A rubber suction cup has to be clamped to its metal holder so that a customer can change it with a hand key, while air is drawn through the fastener by a path at least 2.5 mm wide. Measured from the holder's face, the holder has an M6 thread 10.5 mm deep on one side; on the other lies the cup's floor, 3 mm thick with a 7.3 mm hole, then a round room 10.6 mm across for the head, reached through a 14 mm opening. The pull is 19 N, the air is damp and may carry oil, the rubber should be squeezed by about a fifth whatever the customer's torque, and 50,000 are needed a year.

Squeezing a 3 mm floor by a fifth leaves 2.4 mm, so the screw has a shoulder of that length which bottoms on the holder. Extra torque then goes into metal, not rubber. The shoulder is 7.6 mm across and stretches the 7.3 mm hole for a snug fit.

The head is 10 mm across and 1.5 mm thick, with rounded edges that won't cut the rubber, and clears its room by 0.3 mm all round. A 3 mm bore carries the air. The socket for a 3 mm key is 3.05 mm across flats, just outside that bore, so the broach cuts little more than the six corners. 

The thinnest section is the 4.7 mm relief under the shoulder, with 10.3 mm² of metal: 19 N gives 1.8 MPa, so tightening governs. At 1 N·m, with a torque factor of 0.2, the M6 thread pulls 830 N: 81 MPa of tension and at most 59 MPa of shear in the relief, or 130 MPa combined, against a yield of at least 170 MPa or so for this brass. But 50 N on a 60 mm key arm gives 3 N·m and 390 MPa, which would ruin the screw. The shoulder guards the rubber, not the relief, so the customer's instructions must limit the torque to 1 N·m, which is ample to bottom the shoulder. The screw is turned from free-cutting brass and nickel plated.

The model, in build123d:

```python
"""Cup screw. The origin is on the shoulder, which bottoms on the holder."""

from build123d import *

AIR_D = 3  # air passage
BREAK = 0.2  # broken edges
LEAD_IN = 0.3
SCREW_D = 6
SCREW_L = 9
SCREW_CHAMFER = 0.6
SCREW_RELIEF_D, SCREW_RELIEF_L = 4.7, 1.5
SHOULDER_D, SHOULDER_L = 7.6, 2.4  # squeezes the cup's floor by 20 %
HEAD_D, HEAD_H, HEAD_R = 10, 1.5, 0.3
SOCKET_AF, SOCKET_DEPTH = 3.05, 3  # for a 3 mm key, ISO 2936


def section(corners):
    """A half section in the XZ plane from corners (diameter, height) or (diameter, height, fillet radius)."""
    with BuildSketch(Plane.XZ) as sketch:
        Polygon(*[(d / 2, z) for d, z, *_ in corners], align=None)
        for d, z, radius in (corner for corner in corners if len(corner) == 3):
            fillet(sketch.vertices().sort_by_distance((d / 2, z, 0))[0], radius)
    return sketch.sketch


top = -SHOULDER_L - HEAD_H
with BuildPart() as screw:
    revolve(section([
        (AIR_D, top), (HEAD_D, top, HEAD_R), (HEAD_D, -SHOULDER_L, HEAD_R), (SHOULDER_D, -SHOULDER_L),
        (SHOULDER_D, -LEAD_IN), (SHOULDER_D - 2 * BREAK, 0),
        (SCREW_RELIEF_D, 0), (SCREW_RELIEF_D, SCREW_RELIEF_L), (SCREW_D, SCREW_RELIEF_L),
        (SCREW_D, SCREW_L - SCREW_CHAMFER), (SCREW_D - 2 * SCREW_CHAMFER, SCREW_L), (AIR_D, SCREW_L),
    ]), Axis.Z)
    with BuildSketch(Plane.XY.offset(top)):
        RegularPolygon(SOCKET_AF / 2, 6, major_radius=False)
    extrude(amount=SOCKET_DEPTH, mode=Mode.SUBTRACT)

result = screw.part
```
